The lifting screw of a mobile lift hangs from its top, and its lower end needs a steady bearing; 40 supports for that bearing are needed a year. The screw stands upright 50 mm in front of a flat 15 mm mast plate, which can be reached from behind. The bearing is a cylindrical roller bearing, 25 by 52 by 15 mm, with its lower face 475 mm above the floor; it lets the screw move lengthwise, so the support takes side forces only, at 300 rpm. A coupling guard ends at 468.5 mm, just below. The outer ring must not creep out of its seat, and screw and bearing go in together from the front.

Side force alone allows a simple bracket: a block of aluminium 6061-T6, milled from plate, 90 mm wide, 88 mm deep and 20 mm high. Its back stands flat against the mast and takes two M8 screws from behind, 70 mm apart, on either side of the bearing.

The seat is 15 mm deep and bored 0.01 mm under the ring's 52 mm, for a light press. Below it a 5 mm lip with a 44 mm opening carries the ring, and puts the block's underside at 470 mm, 1.5 mm above the guard. From above, two M8 screws with large washers overlap the ring's edge and keep it down, so no separate cover is needed.

In front of the seat 12 mm of metal remains, and 19 mm at each side. The front corners are rounded by 8 mm.

The model, in CadQuery:

```python
"""Bearing block. The outer ring of the foot bearing lies between its lip and two washers.

The origin is on the screw's axis at the block's underside, 470 mm above the floor; y points away from the mast, z up.
"""

import math
import cadquery as cq

LEAD_IN = 0.5
RING_TIGHT = 0.01
MAST_Y = 265
MAST_T = 15
MAST_FRONT = MAST_Y + MAST_T
SCREW_Y = 330
FOOT_BLOCK, RETAINER_AT = (90, 88, 20), 25
PITCH = {3: 0.5, 4: 0.7, 5: 0.8, 6: 1, 8: 1.25, 10: 1.5, 12: 1.75}
B6205 = (25, 33.6, 52, 15)  # bore, over the inner ring, outside, width; a 7205 and an NU205 have the sizes of a 6205
SEAT_6205 = round(B6205[2] - RING_TIGHT, 2)
HANDS = (1, -1)  # right, left
BEARING_BLOCK_SCREWS = (8, 30)  # diameter, length
RETAINER_SCREWS = (8, 16)


def tap(body, points, d, depth):
    """A thread at its major diameter, with the tap drill two pitches deeper."""
    pitch = PITCH[d]
    return (
        body.pushPoints(points).hole(d, depth)
        .pushPoints(points).hole(round(d - pitch + 0.01, 1), depth + 2 * pitch)
    )


width, depth, height = FOOT_BLOCK
rear = MAST_FRONT - SCREW_Y

block = (
    cq.Workplane("XY", origin=(0, rear, 0))
    .box(width, depth, height, centered=(True, False, False))
    .faces(">Z").workplane(origin=(0, 0, height))
    .cboreHole(44, SEAT_6205, B6205[3])
    .faces(">Z").edges("%CIRCLE").chamfer(LEAD_IN)
    .edges("|Z and >Y").fillet(8)
)

# Threads for the screws through the mast: 1.5 pitches and more past their tips
d, length = BEARING_BLOCK_SCREWS
block = tap(
    block.copyWorkplane(cq.Workplane("XZ", origin=(0, rear, height / 2))),
    [(hand * 35, 0) for hand in HANDS],
    d,
    math.ceil(length - MAST_T + 1.6 * PITCH[d]),
)

# Threads for the retainer screws, through the block
block = (
    block.copyWorkplane(cq.Workplane("XY", origin=(0, 0, height)))
    .pushPoints([(hand * RETAINER_AT, hand * RETAINER_AT) for hand in HANDS])
    .hole(RETAINER_SCREWS[0])
)

result = block
```
